A guide roller of 40 mm diameter leans on an upright plate while a carriage welds along its foot, and this bracket carries the roller's upright axle. Heights are from the floor plate. The roller fills 9 to 19 mm, and the axle's shoulder is at 20.3 mm with an M8 thread above it for a nut.

Behind the roller, 24 mm from its axis, stands a flat link with upright slots. Two M4 screws come through them, 20 mm apart and 11.8 mm up. In front, the roller must stand clear to touch the plate. Nothing may reach more than 27 mm sideways from the axis, where an end stop works. The side load is 110 N, among spatter. 300 a year.

The axle has to be held from above, since the tread runs close to the floor, and the screws come from behind. One bent sheet joins the two: a flat top with an 8.2 mm hole and a rear flange with two M4 threads.

I use 3.04 mm mild steel, which gives four turns of M4 thread. The 110 N acts about 10 mm below the top and bends it at the rear by 1.1 N m, only some 22 MPa. Side skirts 16.5 mm deep make it a hood that keeps spatter off all but the roller's front. They leave 1 mm beside the roller and end 24 mm from its axis, inside the 27 mm limit.

The top stops 9 mm ahead of the axis and the skirts 4 mm, so 11 mm of roller stands free from above and 16 mm from the sides. Spatter can still reach the tread there. Bend radii equal the sheet's thickness, and small reliefs free the corners.

The model, in CadQuery:

```python
"""Roller bracket. A hood round the roller, about the roller's axis; its top is at z = 0."""

import math

import cadquery as cq

HOOD_T, HOOD_Z, HOOD_IN, HOOD_FRONT, HOOD_SKIRT, HOOD_H, HOOD_SCREW_Y, HOOD_SCREW_Z = 3.04, 23.3, 21, 9, 4, 16.5, 10, 11.8
PX = (1, 0, 0)
NY = (0, -1, 0)
NZ = (0, 0, -1)


def block(x0, x1, y0, y1, z0, z1):
    return cq.Workplane("XY", origin=(x0, y0, z0)).box(x1 - x0, y1 - y0, z1 - z0, centered=False)


def flange(plane, t, width):
    """The section of a square bend of inside radius t: it leaves a wall that fills u = 0 to t at v = -2 t, and its outside lies at v = 0."""
    c = math.sqrt(0.5)
    return (
        cq.Workplane(plane)
        .moveTo(0, -2 * t)
        .threePointArc((2 * t * (1 - c), -2 * t * (1 - c)), (2 * t, 0))
        .lineTo(width, 0)
        .lineTo(width, -t)
        .lineTo(2 * t, -t)
        .threePointArc((t * (2 - c), -t * (2 - c)), (t, -2 * t))
        .close()
    )


HOOD_FLAT, HOOD_RELIEF, HOOD_HOLE = HOOD_IN - HOOD_T, 1.5, 8.2
HOOD_CORNER = HOOD_IN + HOOD_T - 0.5  # the skirts reach back to close the corners

t, end = HOOD_T, HOOD_FLAT - HOOD_RELIEF
half = (
    block(-HOOD_FRONT, HOOD_FLAT, 0, end, -t, 0)
    .union(block(-HOOD_SKIRT, end, end, HOOD_FLAT, -t, 0))
    .union(flange(cq.Plane((-HOOD_SKIRT, HOOD_IN + t, 0), NZ, PX), t, HOOD_H).extrude(HOOD_SKIRT + end))
    .union(block(end, HOOD_CORNER, HOOD_IN, HOOD_IN + t, -HOOD_H, -2 * t - HOOD_RELIEF))
)
part = half.union(half.mirror("XZ")).union(
    flange(cq.Plane((HOOD_IN + t, 0, 0), NZ, NY), t, HOOD_H).extrude(end, both=True)
)
part = part.cut(cq.Workplane("XY").circle(HOOD_HOLE / 2).extrude(-t))
part = part.cut(
    cq.Workplane("YZ", origin=(HOOD_IN + t, 0, 0))
    .pushPoints([(s * HOOD_SCREW_Y, HOOD_SCREW_Z - HOOD_Z) for s in (-1, 1)])
    .circle(4 / 2)
    .extrude(-t)
)

result = part
```
